Design the end piece that closes a pump motor and holds its rear bearing. Volume: 20,000 a year. Measure back from the frame's rear face.

- Frame: 118.5 mm bore; four M5 tie bolts on a 128 mm circle, at 45°. Its outline is a 128 mm circle joined with a 104 mm square, whose corners are rounded to 6 mm. Fins overhang the rear face by 8 mm, 0.3 mm outside that outline: at both sides up to 47 mm above and below the axis, and underneath up to 50 mm aside.
- Bearing: 47 mm across, from 6 to 20 mm, with a wave washer behind it, 1.2 mm high at 120 N.
- Lip seal: 30 mm across, 22.5 to 29.5 mm.
- Windings reach 19.5 mm, between radii of 33.5 and 54 mm. The rotor's end ring reaches 2 mm.
- Fan: starts at 34 mm.
- Plastic cowl: front edge at 9 mm, inside 74.5 mm from the axis at mid-side. M4 screws at top and bottom, at 16 mm. Two windows, 12 × 2.5 mm, start at 15.75 mm, 70 mm aside and 43 mm below the axis. Four notches in the front edge, 6.4 mm wide and 3 mm deep, lie 12° either side of the top and 34° either side of the bottom.

The rotor has only 0.3 mm of air gap. Cooling air flows forward out of the cowl over the frame's fins. Above and at the lower corners there are no fins, and no finger may reach the fan there.

The 0.3 mm air gap governs the machining. The 118.48 mm spigot and the 47 mm bearing bore are cut in one clamping, so the rotor sits central in the frame.

The rest is a pressure die casting in A380. At 20,000 a year, one die forms the cup, the bolt bosses and all the cowl's fixings. Most walls are 3 to 4 mm with draft, and 0.5 mm of stock is left only where faces are machined.

- The cup is 22.5 mm deep, 3 mm clear of the windings. Its bearing hub starts at 5 mm, 3 mm clear of the rotor's ring.
- The bearing bore's floor is at 21.2 mm, which leaves the wave washer its 1.2 mm.
- A rim of 25 mm bore stops the lip seal. It ends at 31 mm, 3 mm short of the fan.
- The cowl's windows snap over two barbs, and two lugs take its screws. Four arms centre and stop it.
- Where there are no fins, webs reach to within 7 mm of the cowl, which keeps fingers out.

The model, in build123d:

```python
"""Rear shield. z = 0 is the frame's rear face; z points back and y up.

Sizes ending in _X are measured from the pump's inlet face instead, and CATCH_Z from the cowl's front edge.
"""

from functools import cache
from math import radians, tan
from build123d import *

STOCK = 0.5  # machining stock on the die castings
FRAME_X, FRAME_L, BARREL_R, SQUARE, SQUARE_R = 115, 132, 64, 104, 6
SIDE_FINS = 10
FIN_PITCH = 10.5
LOW_FINS = 11
LOW_PITCH = 10
FIN_T = 2
ROD_R = 64
SPIGOT_L = 3.5
SPIGOT_PLAY = 0.02
REAR_BORE = 118.5
BEARING_D = 47
BEARING_W = 14
REAR_BEARING_X = 253
WAVE_H = 1.2
LIP_D = 30
LIP_W = 7
LIP_STOP = 25
REAR_LIP_X = 269.5
SHIELD_X = FRAME_X + FRAME_L
ARM_Z, ARM_T, SHIELD_DEPTH, SHIELD_BACK, SHIELD_HUB, SHIELD_NOSE = 9, 3, 22.5, 25.5, 5, 31
COWL_HALF = 76.5
COWL_SIDE_R = 200
COWL_CORNER = 40
COWL_WALL = 2
GUARD_GAP = 7
CATCH_ANGLE = 12.5
CATCH_Z = 7
BARB = 1.7
CATCHES = [(0, -CATCH_ANGLE), (180, CATCH_ANGLE)]  # side of the cowl, and angle along its arc
COWL_SEAT = 76
COWL_TAP = 10
STOPS, STOP_W = [(78, 76.5), (-56, 85)], 6  # angle and reach of each pair of arms
SEAT_LEAD = 1
ON_BASE = (Align.CENTER, Align.CENTER, Align.MIN)
FLIP = Rot(X=180)
ROD_PLACES = PolarLocations(ROD_R, 4, 45).locations
STOP_PLACES = [Rot(Z=turn) * Pos(r) for a, r in STOPS for turn in (a, 180 - a)]
CATCH_PLACES = [Rot(Z=a) * Pos(COWL_HALF - COWL_SIDE_R) * Rot(Z=lean) * Pos(COWL_SIDE_R - COWL_WALL) for a, lean in CATCHES]
COWL_SCREW_PLACES = [Rot(Z=a) * Location((0, COWL_SEAT, CATCH_Z), (-90, 0, 0)) for a in (0, 180)]
FIN_HEIGHTS = [(k - (SIDE_FINS - 1) / 2) * FIN_PITCH for k in range(SIDE_FINS)]


def turned(*corners, inset=0):
    """A solid of revolution through corners (r, z) or (r, z, radius), made smaller all round by inset."""
    with BuildPart() as body:
        with BuildSketch(Plane.XZ) as section:
            Polygon(*[c[:2] for c in corners], align=None)
            for r, z, radius in (c for c in corners if len(c) == 3):
                fillet(section.vertices().sort_by_distance((r, z))[0], radius)
            if inset:
                offset(amount=-inset, kind=Kind.INTERSECTION)
            split(bisect_by=Plane.YZ)
        revolve(axis=Axis.Z)
    return body.part


SHIELD_FLOOR, SHIELD_LIP_Z = REAR_BEARING_X + BEARING_W + WAVE_H - SHIELD_X, REAR_LIP_X + LIP_W - SHIELD_X
SHIELD_SEATS = REAR_BORE, -SHIELD_HUB, -SHIELD_FLOOR, -SHIELD_LIP_Z
LEAD_RISE = SEAT_LEAD * tan(radians(30))


def seats(bore, mouth, floor, lip):
    """What is cut from the shield, drawn with z pointing forward: spigot, H7 bearing seat and seal bore, each with its lead-in."""
    spigot = (bore - SPIGOT_PLAY) / 2
    cuts = [turned((spigot, 0), (80, 0), (80, SPIGOT_L + SEAT_LEAD / 2), (spigot - LEAD_RISE, SPIGOT_L + SEAT_LEAD / 2), (spigot, SPIGOT_L - SEAT_LEAD / 2))]
    for r, top, bottom in ((BEARING_D / 2, mouth, floor), (LIP_D / 2, floor, lip)):
        cuts.append(turned((0, bottom), (r, bottom), (r, top - SEAT_LEAD), (r + LEAD_RISE, top), (0, top)))
    return cuts


def barrel(grow, z, length, taper=0):
    """The motor's body: round, with four corners that cover the tie rods."""
    with BuildPart() as body:
        with BuildSketch(Plane.XY.offset(z)):
            Circle(BARREL_R + grow)
        extrude(amount=length, taper=taper)
        with BuildSketch(Plane.XY.offset(z)):
            RectangleRounded(SQUARE + 2 * grow, SQUARE + 2 * grow, SQUARE_R + grow)
        extrude(amount=length, taper=taper)
    return body.part


def cowl_arm(*upright):
    """An arm of the shield that turns back along the cowl's wall, which lies at x = 0."""
    with BuildPart() as arm:
        with BuildSketch(Plane.XZ):
            Polygon((-24, 0), *upright, (-24, ARM_T), align=None)
        extrude(amount=6, both=True)
        with BuildSketch():
            Rectangle(60, 11)
        extrude(amount=15, taper=2, mode=Mode.INTERSECT)
    return arm.part


@cache
def shield_casting():
    hook = cowl_arm((-0.8, 0), (-0.6, CATCH_Z), (BARB, CATCH_Z), (-1, CATCH_Z + 3), (-3, CATCH_Z + 3), (-3.8, ARM_T))  # its barb springs into a window of the cowl
    lug = cowl_arm((-0.1, 0), (-0.5, CATCH_Z + 4), (-1.5, CATCH_Z + 5.5), (-6, CATCH_Z + 5.5), (-6.6, ARM_T))  # takes a cowl screw
    with BuildPart() as casting:
        add(barrel(0, ARM_Z, ARM_T, 2))
        add(barrel(0, ARM_Z, -ARM_Z - STOCK, 1.5))
        for arm, places in ((hook, CATCH_PLACES), (lug, PolarLocations(COWL_HALF - COWL_WALL, 2, 90))):
            with Locations(*[Pos(Z=ARM_Z) * p for p in places]):
                add(arm)
        with BuildSketch(Plane.XY.offset(ARM_Z)):  # four arms centre and stop the cowl
            with Locations(*STOP_PLACES):
                Rectangle(26, STOP_W, align=(Align.MAX, Align.CENTER))
        extrude(amount=ARM_T, taper=2)
        with BuildSketch(Plane.XY.offset(ARM_Z)):  # webs keep a finger from the fan where no fins do
            add(cowl_outline(COWL_WALL + GUARD_GAP))
            Rectangle(2 * COWL_HALF, 2 * FIN_HEIGHTS[-1], mode=Mode.SUBTRACT)
            Rectangle((LOW_FINS - 1) * LOW_PITCH - FIN_T, COWL_HALF, align=(Align.CENTER, Align.MAX), mode=Mode.SUBTRACT)
        extrude(amount=ARM_T, taper=2)
        spigot = REAR_BORE / 2 + STOCK
        add(turned((0, -SPIGOT_L), (spigot - 0.2, -SPIGOT_L), (spigot, -STOCK, 0.8), (61.4, -STOCK), (60.5, SHIELD_BACK, 3), (19.3, SHIELD_BACK, 1),
                   (19, SHIELD_NOSE), (0, SHIELD_NOSE)))
        with Locations(*[p * Pos(Z=ARM_Z) for p in ROD_PLACES]):  # bosses, cored for the drill
            Cone(6.5, 6, SHIELD_BACK - ARM_Z, align=ON_BASE)
            add(turned((0, -ARM_Z - STOCK), (2.45, -ARM_Z - STOCK), (1.9, 0), (2.5, SHIELD_BACK - ARM_Z), (0, SHIELD_BACK - ARM_Z)), mode=Mode.SUBTRACT)
        add(turned((0, -4), (57.7, -4), (57, SHIELD_DEPTH, 1.5), (28.2, SHIELD_DEPTH, 1.5), (27.5, SHIELD_HUB), (23.2, SHIELD_HUB),
                   (22.6, SHIELD_FLOOR - STOCK, 0.8), (14.7, SHIELD_FLOOR - STOCK), (14.2, SHIELD_LIP_Z - STOCK, 0.8), (LIP_STOP / 2, SHIELD_LIP_Z - STOCK),
                   (LIP_STOP / 2 + 0.2, SHIELD_NOSE), (0, SHIELD_NOSE)), mode=Mode.SUBTRACT)  # room for the end turns, bearing and seal
    return casting.part


def cowl_outline(inset):
    with BuildSketch() as outline:
        Circle(2 * COWL_HALF)
        for place in PolarLocations(COWL_SIDE_R - COWL_HALF, 4).local_locations:
            with Locations(place):
                Circle(COWL_SIDE_R - inset, mode=Mode.INTERSECT)
        fillet(outline.vertices(), COWL_CORNER - inset)
    return outline.sketch


with BuildPart() as shield:
    add(shield_casting())
    with Locations(FLIP):
        add(seats(*SHIELD_SEATS), mode=Mode.SUBTRACT)
    with Locations(*ROD_PLACES):
        Hole(2.75)
    with Locations(*[Pos(Z=ARM_Z) * p for p in COWL_SCREW_PLACES]):
        Hole(2, COWL_TAP)  # M4

result = shield.part
```
